Smooth cover for the port pylon between a drone's fuselage and its wing.

- Datum: pylon plate's mid-plane, fuselage axis, front frame's mid-plane.
- Plate inside: 10 mm thick, from 23 to 219 mm aft, its top 176 mm above the axis; the cover is fixed to it. It has two windows: 38 to 93 mm aft, up to 157 mm above the axis, and 103 to 175 mm aft, up to 162 mm.
- Behind the plate: a 5 mm harness and a 2 mm aerial lead, centred 228.5 and 234.5 mm aft, run up into the wing. Each parts at an in-line plug inside the cover.
- Wing above: NACA 3412, 300 mm chord, leading edge 5 mm ahead of and 207 mm above the datum, set 6° nose up. It must lift off without sticking.
- Fuselage below: a curved skin that crosses the plate's mid-plane 115 mm above the axis at the front frame, 114 mm at 130 mm aft and 109 mm at 250 mm aft. Outward it falls 0.35 mm per mm at the front and 0.48 at 250 mm aft.
- Air: 25 m/s, about 8 N from a side gust. Rain and sun.
- Quantity: 100 a year.

Both ends must follow curved surfaces, and the inside must clear a plate and two cables. That makes a hollow shape with no simple draw, so I sinter it in PA12, then smooth and paint it. No tool is needed.

The section is a slim teardrop, 285 mm long and 18 mm wide. At the fuselage it flares to about 30 mm and blends back within 26 mm of height, which softens the corner for the air. Top and bottom are cut 0.5 mm clear of wing and skin.

The pocket leaves walls of about 1.4 mm along the middle, plenty for 8 N. Between 95 and 111 mm aft it narrows to 10.3 mm, and there it is bonded to the plate with 0.15 mm of glue a side. Up to 162 mm above the axis the plate's rear window begins at 103 mm, so the glue holds on 8 mm there, and on the full 16 mm above. That is about 600 mm² a side, still ample for 8 N. The pocket runs on to 243 mm, so that the two cables pass behind the plate. It is 11.8 mm wide at 224 mm, which leaves room for a harness plug up to 10 mm thick, with the aerial's plug behind it.

CAD program (CadQuery, mm):

```python
"""Port pylon fairing. Its origin lies 115 mm above the fuselage axis, in the brief's other two datum planes; x points to port, y aft and z up."""

import math
import cadquery as cq

GLUE = 0.15  # bond line between a shell and what lies in it
RIM = 0.09  # a shell half ends so far from its parting plane
CHORD = 300
WING_Y = -5
WING_Z = 433
INCIDENCE = 6
SKIN, SKIN_EDGE = 1, 0.75  # and where it is drawn round the trailing edge and the tip
FAIRING_GAP = 0.5
THICKNESS, CAMBER = 0.114, 0.03  # thickness and camber of the room inside the skins: NACA 3412 outside
PYLON_X, PYLON_T, PYLON_HALF = 86, 10, 9
PYLON_SECTION = [(0, 0), (7, 0.5), (28, 0.88), (70, 1), (120, 1), (170, 1), (215, 0.9), (255, 0.5), (285, 0.08)]  # y, share of the half width
PYLON_POCKET = [(2.5, 9), (5.6, 22), (7.6, 70), (7.6, 92), (PYLON_T / 2 + GLUE, 95), (PYLON_T / 2 + GLUE, 111), (7.6, 114), (7.6, 170), (6.2, 220), (4.6, 243)]  # half width, y; its waist is bonded to the plate
BODY_FLARE = [(-16, 10), (-6, 8.6), (0, 6.2), (6, 3), (14, 0.8), (26, 0), (98, 0)]  # height above the shell, extra half width
BODY_FOOT_Z, BODY_FOOT_FALL = 115, (0.3, 0.03)  # roughly where the shell lies under the pylon, and how it falls outward and aft; the foot is cut to the true shell
BODY_Z, DRAFT = 226, 1.5
BODY_ROWS = [(-255, 131, -99, 112, 0, 3.5, 3.4), (-150, 133, -106, 121, 0, 3.5, 3.7), (0, 133, -110, 122, 0, 3.5, 3.8), (130, 132, -106, 121, 0, 3.4, 3.8),
             (250, 126, -95, 119, 0, 3.3, 3.6), (375, 114, -76, 116, 0, 3.1, 3.3)]


def curve(table, x):
    """The table's other columns at x, on smooth curves that never overshoot; straight on beyond its ends."""
    steps = [b[0] - a[0] for a, b in zip(table, table[1:])]
    k = min(max(sum(row[0] <= x for row in table) - 1, 0), len(steps) - 1)
    t, out = (x - table[k][0]) / steps[k], []
    for c in range(1, len(table[0])):
        rates = [(b[c] - a[c]) / h for a, b, h in zip(table, table[1:], steps)]
        inner = [3 * (g + h) / ((2 * h + g) / p + (h + 2 * g) / q) if p * q > 0 else 0 for p, q, g, h in zip(rates, rates[1:], steps, steps[1:])]
        slopes = [1.5 * rates[0] - inner[0] / 2, *inner, 1.5 * rates[-1] - inner[-1] / 2]
        a, b, p, q = table[k][c], table[k + 1][c], slopes[k] * steps[k], slopes[k + 1] * steps[k]
        out.append(a + p * t if t < 0 else b + q * (t - 1) if t > 1 else (1 + 2 * t) * (1 - t) ** 2 * a + t * (1 - t) ** 2 * p + t * t * (3 - 2 * t) * b + t * t * (t - 1) * q)
    return out


def stations(table, first, last, step=45):
    """Places for loft sections from first to last: closer where the table's rows are closer."""
    marks = [first, *(row[0] for row in table if first + 4 < row[0] < last - 4), last]
    counts = [max(2 if b - a < 45 else 3, math.ceil((b - a) / step)) for a, b in zip(marks, marks[1:])]
    return [a + (b - a) * k / n for a, b, n in zip(marks, marks[1:], counts) for k in range(n)] + [last]


def row_at(rows, y, wall=0.0):
    """A body's row at y, moved inward by wall along the surface's normal."""
    row, ahead, behind = curve(rows, y), curve(rows, y - 0.05), curve(rows, y + 0.05)
    slopes = [(b - a) / 0.1 for a, b in zip(ahead[:3], behind[:3])]
    slide = wall * slopes[0] / math.hypot(1, slopes[0])
    return (y + slide, *(v + s * slide - way * wall * math.hypot(1, s) for v, s, way in zip(row, slopes, (1, -1, 1))), *row[3:])


def arch(half, high, n, draft=0.0, count=16):
    """Points (across, up) at even steps over half a superellipse whose sides lean in by draft."""
    lean, turns = math.tan(math.radians(draft)) * high, [k * math.pi / 720 for k in range(721)]
    rises = [math.sin(t) ** (2 / n) if 0 < k < 720 else 0 for k, t in enumerate(turns)]
    fine = [((half - lean * r) * math.copysign(abs(math.cos(t)) ** (2 / n), math.cos(t)), high * r) for t, r in zip(turns, rises)]
    run = [0]
    for a, b in zip(fine, fine[1:]):
        run.append(run[-1] + math.dist(a, b))
    points = [fine[0]]
    for k in range(1, count):
        i = next(i for i, s in enumerate(run) if s >= run[-1] * k / count)
        t = (run[i] - run[-1] * k / count) / (run[i] - run[i - 1])
        points.append(tuple(b + (a - b) * t for a, b in zip(fine[i - 1], fine[i])))
    return points + [fine[-1]], run[-1] / count


def arch_edge(y, half, mid, high, n, draft):
    points, step = arch(half, abs(high), n, draft)
    way, lean = math.copysign(1, high), math.tan(math.radians(draft))
    ends = [cq.Vector(-lean, 0, way * s).normalized() * step for s in (1, -1)]
    return cq.Edge.makeSpline([cq.Vector(x, y, mid + way * z) for x, z in points], tangents=ends, parameters=list(range(len(points))), scale=False)


def ring(row, draft=0.0):
    y, half, bottom, top, mid, n_below, n_above = row
    return cq.Wire.assembleEdges([arch_edge(y, half, mid, top - mid, n_above, draft), arch_edge(y, half, mid, bottom - mid, n_below, draft)])


def hull(rows, first, last, wall=0.0, draft=0.0):
    """A smooth body along y, or with wall the room inside it."""
    return cq.Workplane(obj=cq.Solid.makeLoft([ring(row_at(rows, y, wall), draft) for y in stations(rows, first, last)]))


def naca(f):
    """Half the thickness of a NACA four-digit section, in thicknesses, at the share f of its chord."""
    return 5 * (0.2969 * f ** 0.5 - 0.126 * f - 0.3516 * f ** 2 + 0.2843 * f ** 3 - 0.1036 * f ** 4)


def room(y):
    """How far the room inside the wing reaches below its chord plane at y."""
    length = CHORD - SKIN - SKIN_EDGE
    f = min(max((y - SKIN) / length, 0), 1)
    return RIM + length * (THICKNESS * naca(f) - CAMBER * (1 - ((f - 0.4) / (0.4 if f < 0.4 else 0.6)) ** 2))


def foil_points(offset, count=20):
    """Points (y, z) along the underside of that room, moved outward by offset."""
    points = []
    for k in range(count + 1):
        y = SKIN + (CHORD - SKIN - SKIN_EDGE) * (k / count) ** 2
        angle = math.atan2(room(y + 0.01) - room(y - 0.01), 0.02) if k else math.pi / 2
        points.append((y - offset * math.sin(angle), -room(y) - offset * math.cos(angle)))
    return points


def wing_block():
    """The wing's underside with a gap below it, and all the space above: the fairing is cut to it."""
    points = foil_points(SKIN + FAIRING_GAP)
    return (
        cq.Workplane("YZ")
        .spline(points, parameters=list(range(len(points))))
        .lineTo(points[-1][0], 60)
        .lineTo(points[0][0], 60)
        .close()
        .extrude(60, both=True)
        .rotate((0, 0, 0), (1, 0, 0), -INCIDENCE)
        .translate((0, WING_Y, WING_Z - BODY_Z - BODY_FOOT_Z))
    )


def pylon_section(extra, z, fall):
    """A pylon's outline at height z, flared by extra."""
    length = PYLON_SECTION[-1][0]
    flank = [((PYLON_HALF + extra) * share, y + 0.8 * extra * (2 * y / length - 1)) for y, share in PYLON_SECTION]
    points = [cq.Vector(x, y, z - fall[0] * x - fall[1] * y) for x, y in flank[:0:-1] + [(-x, y) for x, y in flank]]
    run = [0, 30, 70, 115, 165, 215, 257, 279, 289]
    edge = cq.Edge.makeSpline(points, parameters=run + [2 * run[-1] - u for u in run[-2::-1]])
    return cq.Wire.assembleEdges([edge, cq.Edge.makeLine(points[-1], points[0])])


def make_fairing():
    """A hollow fairing between a shell and the wing."""
    sections = [pylon_section(curve(BODY_FLARE, z)[0], z, BODY_FOOT_FALL) for z in stations(BODY_FLARE, BODY_FLARE[0][0], BODY_FLARE[-1][0], 12)]
    shell = hull(BODY_ROWS, -40, 330, -FAIRING_GAP, DRAFT).translate((-PYLON_X, 0, -BODY_FOOT_Z))
    pocket = (
        cq.Workplane("XY")
        .polyline(PYLON_POCKET + [(-x, y) for x, y in PYLON_POCKET[::-1]])
        .close()
        .extrude(110, both=True)
    )
    return cq.Workplane(obj=cq.Solid.makeLoft(sections)).cut(wing_block()).cut(shell).cut(pocket)


result = make_fairing()
```
